For seal changes, the upper part of a slurry pump, about 15 kg with its motor, is hoisted out of its casing. It hangs from two handles on opposite sides of a square steel block, each caught from below by a hook up to 12 mm thick.

- Each of these two faces of the block has two sockets, 5.2 mm in diameter and 5 mm deep, 18 mm apart on a level line.
- The block's underside is 12 mm below the sockets. Under it the pump's neck stands at least 4 mm further in than the block's face.
- An air valve below one handle tops out 65 mm under the sockets.
- The mass centre of the hoisted part lies about 10 mm below the sockets.
- The motor stands on the block and leans out over one handle. Up to 60 mm above the sockets it reaches no more than 10 mm past the block's face; further up it leans out to 48 mm, about 115 mm above the sockets.
- The handles stay on under water and must not rattle or drop into the hook's way.

Number a year: 60.

Each handle carries half of 15 kg, about 75 N. The sockets take 5 mm rod, so the handle is one length of stainless 304 rod, bent to a loop and welded in. Fixed like that it can't rattle.

The ends enter the sockets by 4 mm. The rod comes out 26 mm from the block's face, then the legs rise and spread from 18 to 68 mm, joined by a level bar at the top. A hook catches this bar from below.

The bar lies 30 mm above the sockets. The air valve ends 65 − 2.5 = 62.5 mm below the rod, out of the hook's way. Loaded in the middle by a plumb pull and taken as hinged at its ends, the bar sees 75 × 68 / 4 / 12.3 = 104 MPa, under half of what 304 yields at. All bends have the same 7.5 mm radius, so one bending tool makes them.

The loop points up so that the hooks pull 30 + 10 = 40 mm above the mass centre. From a loop that hung down, with its bar 56 mm below the sockets, they would pull 56 − 10 = 46 mm below the mass centre, and the pump part could turn over between them. The bar stands 26 mm out from the block's face, which leaves 26 − 2.5 − 10 = 13.5 mm beside the leaning motor for the 12 mm hook; at 13 mm out, only 0.5 mm would be left.

Further up the motor leans out straight over that bar, so the hooks can't hang plumb. They must hang from a spreader beam, on slings that lead outward at 25° from plumb. Where the motor reaches 48 mm, the sling is then 26 + 85 × tan 25° = 66 mm out. Each hook pulls 75 / cos 25° = 83 N, and the bar sees 104 × 83 / 75 = 115 MPa, against the 210 MPa at which 304 yields.

CAD program (OpenSCAD, mm):

```openscad
// Lifting ring.

$fn = 96;

RING_D = 5;
RING_HOLES = 18;
RING_SPREAD = 68;
RING_RISE = 30;  // the hooks pull above the mass centre, so that the load can't turn over
RING_BEND = 7.5;
RING_SIDE = [[4, RING_HOLES / 2, 0], [-26, RING_HOLES / 2, 0], [-26, RING_SPREAD / 2, RING_RISE]];  // far enough out for a hook beside the motor
RING_WAY = concat(RING_SIDE, [for (i = [2:-1:0]) [RING_SIDE[i][0], -RING_SIDE[i][1], RING_SIDE[i][2]]]);

BEND_STEPS = 36;

function unit(v) = v / norm(v);

// the part of v square to the unit vector t, at length 1
function square_to(v, t) = unit(v - (v * t) * t);

// [point, direction] pairs along the arc that rounds corner p between a and b
function bend(a, p, b, r) =
    let (
        d = unit(p - a),
        e = unit(b - p),
        turn = acos(d * e),
        n = square_to(e, d),
        centre = p - d * r * tan(turn / 2) + n * r
    )
    [for (i = [0:BEND_STEPS])
        let (t = turn * i / BEND_STEPS)
        [centre + r * (sin(t) * d - cos(t) * n), cos(t) * d + sin(t) * n]];

// carries the section's first axis along the way without twist
function section_axes(way, i = 0, u = [0, 1, 0]) =
    i == len(way) ? [] :
    let (n = square_to(u, way[i][1]))
    concat([n], section_axes(way, i + 1, n));

module round_bar(way, d) {
    axes = section_axes(way);
    n = $fn;
    last = len(way) - 1;
    points = [
        for (i = [0:last])
            let (u = axes[i], v = cross(way[i][1], u))
            for (j = [0:n - 1])
                way[i][0] + d / 2 * (cos(360 * j / n) * u + sin(360 * j / n) * v)
    ];
    sides = [
        for (i = [0:last - 1], j = [0:n - 1])
            let (
                k = (j + 1) % n,
                a = i * n + j,
                b = i * n + k,
                c = (i + 1) * n + k,
                e = (i + 1) * n + j
            )
            for (face = [[a, c, b], [a, e, c]]) face
    ];
    ends = [
        [for (j = [0:n - 1]) j],
        [for (j = [n - 1:-1:0]) last * n + j]
    ];
    polyhedron(points = points, faces = concat(sides, ends), convexity = 6);
}

end = len(RING_WAY) - 1;
way = concat(
    [[RING_WAY[0], unit(RING_WAY[1] - RING_WAY[0])]],
    [for (i = [1:end - 1])
        for (s = bend(RING_WAY[i - 1], RING_WAY[i], RING_WAY[i + 1], RING_BEND)) s],
    [[RING_WAY[end], unit(RING_WAY[end] - RING_WAY[end - 1])]]
);

round_bar(way, RING_D);
```
